- Job: carry the steered drive wheel of a pallet vehicle, and pass load from the deck's front posts to the frame.
- Datum: steering axis; x right, y rearward.
- Below: four 40 × 80 mm legs (x by y) at x ±360, y −150 and 140. A slewing ring on a seat ring, with twelve M10 screws on a 300 mm circle, the first at 15°.
- Above: two 40 × 80 mm posts at x ±360, y 80. Two ribs, 12 mm thick and 50 mm high, run from leg to leg at y ±166.
- The traction motor passes up through the middle; its farthest corner is 96.8 mm from the axis.
- Also held: a steering stop (M10) at y −200; three M12 × 1 switches 117.5 mm from the axis, left, front and right; a terminal box, M5 at x 206 and 334, y −100.
- Loads: 9 kN up at the ring; up to 7 kN down on one post.
- 60 a year, indoors.

Everything here lies in one plane, so a flat S235 plate does it: laser-cut, tapped in a jig, welded in and painted with the frame.

The ribs do most of the bending work. Beside the central hole, 224 mm of plate has a second moment of 224 × 12³/12 = 32,000 mm⁴; one rib alone has 125,000. The 12 mm thickness gives the switches a full diameter of thread.

The central hole is 196 mm, so the motor's corner passes with 1.2 mm to spare. That leaves 13.5 mm of steel to the switch threads, and I don't open it further. The plate is 780 mm wide, 10 mm beyond each leg, which leaves a ledge for the weld. Ring and stop screws pass through 11 mm clearance holes from above, where a wrench reaches them.

The part in CadQuery (millimetres):

```python
"""Bridge."""

import math
import cadquery as cq

TUBE_W = 40
INNER_X = 360
PLATE_T = 12
BRIDGE_Y = (-690, -270)
BRIDGE_HOLE = 196
STEER_Y = -460
OUTER_PCD = 300
INNER_PCD = 235
OUTER_BOLTS = 12
STOP_R = 200
POWER_UNITS = {"chopper": (-170, 80, 180, 140, 70), "amplifier": (40, 110, 130, 90, 50), "converter": (205, 110, 110, 70, 40),
               "branch fuses": (-130, -45, 150, 50, 45), "safety": (52, -35, 130, 70, 45), "terminals": (215, -15, 110, 50, 45),
               "fuse": (-185, -135, 110, 32, 24), "contactor": (-55, -135, 60, 56, 75), "second contactor": (50, -135, 60, 56, 75), "negative": (175, -135, 110, 32, 24)}  # x, y, length, width, height
UNIT_EAR = 9
BRIDGE_TERMINALS = (270, -560)
CLEAR = {3: 3.4, 4: 4.5, 5: 5.5, 6: 6.6, 8: 9, 10: 11, 12: 13.5}  # ISO 273 clearance holes
SIDES = (-1, 1)


def polar(r, angle):
    return r * math.cos(math.radians(angle)), r * math.sin(math.radians(angle))


def circle_of(pcd, count, start=0):
    return [polar(pcd / 2, start + k * 360 / count) for k in range(count)]


LIMIT_SWITCHES = [polar(INNER_PCD / 2, a) for a in (180, 270, 0)]
BRIDGE_SCREWS = [(BRIDGE_TERMINALS[0] + s * (POWER_UNITS["terminals"][2] / 2 + UNIT_EAR), BRIDGE_TERMINALS[1] - STEER_Y) for s in SIDES]


def make_bridge():
    return (
        cq.Workplane("XY")
        .moveTo(0, sum(BRIDGE_Y) / 2 - STEER_Y)
        .rect(2 * INNER_X + TUBE_W + 20, BRIDGE_Y[1] - BRIDGE_Y[0])
        .extrude(PLATE_T)
        .edges("|Z")
        .fillet(20)
        .faces(">Z")
        .workplane(origin=(0, 0, PLATE_T))
        .hole(BRIDGE_HOLE)
        .pushPoints(circle_of(OUTER_PCD, OUTER_BOLTS, 15) + [(0, -STOP_R)])
        .hole(CLEAR[10])
        .pushPoints(LIMIT_SWITCHES)
        .hole(12)  # M12 x 1
        .pushPoints(BRIDGE_SCREWS)
        .hole(5)
    )


result = make_bridge()
```
